Wanted: the nut that draws a buffer vessel onto a gel column, closed and opened by wet hands at every run.

Heights are from the column's sealing shoulder.
- Column: male M68 × 2 thread from −12.5 mm up to the shoulder; the body below is 63.5 mm in diameter.
- Vessel neck: its flange, 65.4 mm in diameter, stands from 0 to 6.5 mm. Above it the neck is 61 mm in diameter up to the vessel's floor at 21.5 mm.
- The nut must stay on the neck when undone, and come fully off the thread beneath that floor.
- It squeezes an O-ring that pushes back with 110 N; allow 2.5 N m of hand torque.
- Buffer, detergent and dilute bleach, 4 to 50 °C.
- Quantity: 300 a year.

I turn the nut from hollow PVC bar, which resists bleach and is less brittle than acrylic at a thread root. A mould would not pay for 300.

A lip 3 mm thick with a 61.6 mm opening catches the flange by 1.9 mm a side and clears the neck by 0.3 mm. The nut is 18.5 mm high and reaches 9 mm below the shoulder when tight, so about four threads engage. Undone, it has 12 mm to rise under the floor and needs 9. The threading tool runs out into 3 mm of relief under the lip.

The body is 74 mm across, with 3 mm of wall outside the thread. At that size 2.5 N m takes about 68 N at the rim. Twelve ribs, standing 1.75 mm proud, stop wet fingers from slipping. They are left by milling the bays between them, with a 1.6 mm cutter radius beside each, and end in a 2 mm band at the top.

CAD program (FreeCAD, mm):

```python
"""Ring nut, lip up. z = 0 is its lower face, 9 mm below the column's sealing shoulder when tight."""

import math

import FreeCAD as App
import Part
from FreeCAD import Vector

EDGE = 0.5
UNION_D = 68
NUT_H = 18.5
NUT_D = 74
NUT_BAND_D = 77.5
NUT_BAND_H = 2
NUT_LIP = 3
NUT_RIBS, NUT_RIB_W, NUT_RIB_START, NUT_CHAMFER = 12, 2.2, 2.5, 1.5
NUT_RIB_ROOT = 1.6  # the cutter's radius beside each rib
NUT_EYE = 61.6


def turned(*profile):
    """A body of revolution from (radius, height) corners."""
    points = [Vector(r, 0, z) for r, z in profile]
    face = Part.Face(Part.makePolygon(points + points[:1]))
    return face.revolve(Vector(0, 0, 0), Vector(0, 0, 1), 360)


band, lip, body, rim = NUT_H - NUT_BAND_H, NUT_H - NUT_LIP, NUT_D / 2, NUT_BAND_D / 2
pitch = 360 / NUT_RIBS
nut = turned((UNION_D / 2, 0), (body - NUT_CHAMFER, 0), (body, NUT_RIB_START), (rim - EDGE, NUT_RIB_START), (rim, NUT_RIB_START + EDGE),
             (rim, NUT_H - EDGE), (rim - EDGE, NUT_H), (NUT_EYE / 2, NUT_H), (NUT_EYE / 2, lip), (UNION_D / 2, lip))
# the seam of the turned faces goes into a bay, clear of the ribs
nut = nut.rotated(Vector(0, 0, 0), Vector(0, 0, 1), pitch / 2)

# one side of a bay, beside a rib on +x: in along the rib, then the root fillet
side = NUT_RIB_W / 2
root_y = side + NUT_RIB_ROOT
root_r = body + NUT_RIB_ROOT
root_x = math.sqrt(root_r**2 - root_y**2)
root_angle = math.asin(root_y / root_r)
middle = math.radians(225) + root_angle / 2
corners = [
    Vector(rim + 2 * NUT_RIB_ROOT, side, NUT_RIB_START),
    Vector(root_x, side, NUT_RIB_START),
    Vector(root_x + NUT_RIB_ROOT * math.cos(middle), root_y + NUT_RIB_ROOT * math.sin(middle), NUT_RIB_START),
    Vector(body * math.cos(root_angle), body * math.sin(root_angle), NUT_RIB_START),
]

# the bay itself, centred on +x
turn = App.Rotation(Vector(0, 0, 1), -pitch / 2)
a = [turn.multVec(p) for p in corners]
b = [Vector(p.x, -p.y, p.z) for p in a]
profile = Part.Wire([
    Part.makeLine(a[0], a[1]),
    Part.Arc(a[1], a[2], a[3]).toShape(),
    Part.Arc(a[3], Vector(body, 0, NUT_RIB_START), b[3]).toShape(),
    Part.Arc(b[3], b[2], b[1]).toShape(),
    Part.makeLine(b[1], b[0]),
    Part.makeLine(b[0], a[0]),
])
bay = Part.Face(profile).extrude(Vector(0, 0, band - NUT_RIB_START))
bays = [bay.rotated(Vector(0, 0, 0), Vector(0, 0, 1), (i + 0.5) * pitch) for i in range(NUT_RIBS)]

result = nut.cut(bays)
Part.show(result)
```
